The fork that carries our washing basket has two arms, joined by two cross members; please design the rear one. The arms are 30 mm square stainless tubes with their inner faces 740 mm apart. Between them, a 200 mm wide stainless shelf supports this member from below, centred.

Leads from buttons in the arms, the thickest 5 mm, come in through 14 mm holes in the arms' inner faces, on this member's axis. They must leave it toward the back, 10 mm left of the middle, through a rubber grommet made for a 14 mm hole in 2 mm sheet.

The basket's weight, on the arms ahead of both members, tries to lift this member at both ends, with up to 550 N at each arm's centre line. It works in the vapour of hot cleaning liquid. 30 a year.

This member is a beam and a cable duct at once, so it is a closed tube. I use 30 x 30 x 2 in stainless 304: it matches the arms' height, welds to them and to the shelf, and stands the vapour. Pickling the welds and then passivating restores the surface.

The tube is sawn square to 740 mm and fits between the arms, whose holes open into its 26 mm bore.

From an arm's centre line to the shelf's edge is 285 mm. There, 550 N x 285 mm / 1,870 mm³ = 84 MPa, against 210 for 304.

The only other feature is the 14 mm hole for the grommet, in the back wall, 10 mm left of the middle. At half height it lies where bending stresses the wall least, and the 2 mm wall suits the grommet.

CAD program (CadQuery, mm):

```python
"""Rear cross tube. Origin in its middle; z runs to the fork's right, x to its back, and y up."""

import cadquery as cq

FORK_W = 800
TUBE, TUBE_WALL, TUBE_R = 30, 2, 3
CROSS_L = FORK_W - 2 * TUBE
WIRE_HOLE_D = 14
WIRE_X = -10


def block(w, h, length, r):
    return cq.Workplane("XY").box(w, h, length).edges("|Z").fillet(r)


def square_tube(length):
    bore = TUBE - 2 * TUBE_WALL
    return block(TUBE, TUBE, length, TUBE_R).cut(block(bore, bore, length, TUBE_R - TUBE_WALL))


def make_rear_cross_tube():
    wire_hole = (
        cq.Workplane("YZ", origin=(TUBE / 2, 0, WIRE_X))
        .circle(WIRE_HOLE_D / 2)
        .extrude(-2 * TUBE_WALL)
    )
    return square_tube(CROSS_L).cut(wire_hole)


result = make_rear_cross_tube()
```
